Our wheelchair's front wheels roll forward and also slip sideways, on rollers set round the rim. This is the running surface of the larger rollers: five a wheel, two wheels, so 6,000 a year.

The wheel is 236 mm in diameter. Each roller's axis lies 84 mm from the wheel's axis and at right angles to the radius. The wheel must roll as a true circle while it passes over the roller.

The surface sits on an aluminium core, 52 mm in diameter and 65.6 mm long, and must never creep on it. Forks and smaller rollers stand close to the core's ends, so nothing may project past them.

One roller at a time carries a wheel's load, about 590 N, on wet floors, paving and door sills. It shouldn't mark indoor floors or slip on them.

A true rolling circle fixes the profile: the crown follows the wheel's 118 mm radius. The roller is therefore barrel-shaped, with a 34 mm radius in the middle and about 29 mm at the ends. Over the core's 26 mm radius that leaves 8 mm of rubber at the middle ribs and roughly 3 mm at the edges.

Rubber gives the grip and takes the knocks. The core is blasted and coated with a bonding primer, since rubber won't hold on untreated aluminium. The rubber is then pressed and cured onto it and bonds, so there is no sleeve to creep.

Ten ribs run round the roller, each about 4 mm wide, with 2.6 mm grooves between them to let water out. The grooves are up to 3.5 mm deep, but always leave at least 1.6 mm of rubber over the core. Their walls lean slightly and the rib edges are bevelled, which helps the mould to release. The tread is 65 mm long, 0.3 mm short of the core at each end.

The part in build123d (millimetres):

```python
"""Large tread."""

import math
from build123d import *

OMNI_R = 118
BIG_R, BIG_HALF, BIG_CORE_R, BIG_RIBS = 34, 32.5, 26, 10


def rounded(points, plane=Plane.XY):
    """A closed outline through corners (x, y, radius)."""
    corners = []
    for a, b, c in zip(points[-1:] + points[:-1], points, points[1:] + points[:1]):
        at, radius = Vector(b[:2]), b[2] if len(b) > 2 else 0
        u, v = (Vector(a[:2]) - at).normalized(), (Vector(c[:2]) - at).normalized()
        half = math.acos(u.dot(v)) / 2
        run = radius / math.tan(half)
        corner = [at + u * run, at + (u + v).normalized() * (radius / math.sin(half) - radius), at + v * run] if radius else [at]
        corners.append([plane.from_local_coords(p) for p in corner])
    edges = []
    for here, following in zip(corners, corners[1:] + corners[:1]):
        edges += [Edge.make_three_point_arc(*here)] if len(here) > 1 else []
        edges.append(Edge.make_line(here[-1], following[0]))
    return Wire(edges)


def contour(points):
    return Face(rounded(list(points)))


def tread_edge(radius, half, ribs, core_r):
    """The ribbed outside of a roller; the ribs' crowns lie on the wheel's circle."""
    def crown(z):
        return math.sqrt(OMNI_R**2 - z**2) - OMNI_R + radius

    groove = 2.6
    pitch = (2 * half + groove) / ribs
    edge = []
    for k in range(ribs):
        a, b = k * pitch - half, (k + 1) * pitch - half - groove
        edge += [(crown(a) - 0.6, a), (crown(a), a + 0.7), (crown(b), b - 0.7), (crown(b) - 0.6, b)]
        floor = max(crown(b + groove / 2) - 3.5, core_r + 1.6)
        edge += [(floor, b + 0.4), (floor, b + groove - 0.4)] if k < ribs - 1 else []
    return edge


BIG_TREAD = (BIG_R, BIG_HALF, BIG_RIBS, BIG_CORE_R)
profile = [(BIG_CORE_R, -BIG_HALF), *tread_edge(*BIG_TREAD), (BIG_CORE_R, BIG_HALF)]

with BuildPart() as body:
    with BuildSketch(Plane.XZ):
        add(contour(profile))
    revolve(axis=Axis.Z)

result = body.part
```
